A drone's rotor turns on two 6002 ball bearings (15 × 32 × 9 mm) on one shaft. The bearings' inner rings must be held apart and clamped as one stack.

1. The shaft is 15 mm across and runs through both bearings.
2. A separate ring, 28 mm inside, already holds the outer rings 18 mm apart. The inner rings need the same distance, or the balls are loaded sideways.
3. An M6 screw in the shaft's end clamps the stack with about 7 kN.
4. The inner rings are about 20 mm across at their faces. Nothing that turns may touch the seals outside them.
5. Up to 2,400 rpm, with warming from the motor.
6. Needed: 80,000 a year.

The length decides this part: 18 mm, with faces flat and square, to match the ring between the outer races. A saw would not hold that, so the spacer is turned from tube.

Outside it is 18.5 mm, which stays on the inner ring's face and clear of the seal. The 15.2 mm bore slides over the shaft without steering it, as the bearings do that.

This leaves 0.785 × (18.5² − 15.2²) = 87 mm² of section. The 7 kN clamp load gives 80 MPa, well below what 6061-T6 aluminium yields at, so steel would only add weight. The spacer sits dry between sealed bearings and needs no coating, which would also spoil its length.

The part in CadQuery (millimetres):

```python
"""Inner spacer."""

import cadquery as cq

SHAFT_D = 15
BEARING_W = 9
BEARING_Z = (30, 57)

SPACER_Z = (BEARING_Z[0] + BEARING_W, BEARING_Z[1])


def sleeve(d, bore, z0, z1):
    return cq.Workplane("XY", origin=(0, 0, z0)).circle(d / 2).circle(bore / 2).extrude(z1 - z0)


result = sleeve(18.5, SHAFT_D + 0.2, *SPACER_Z)
```
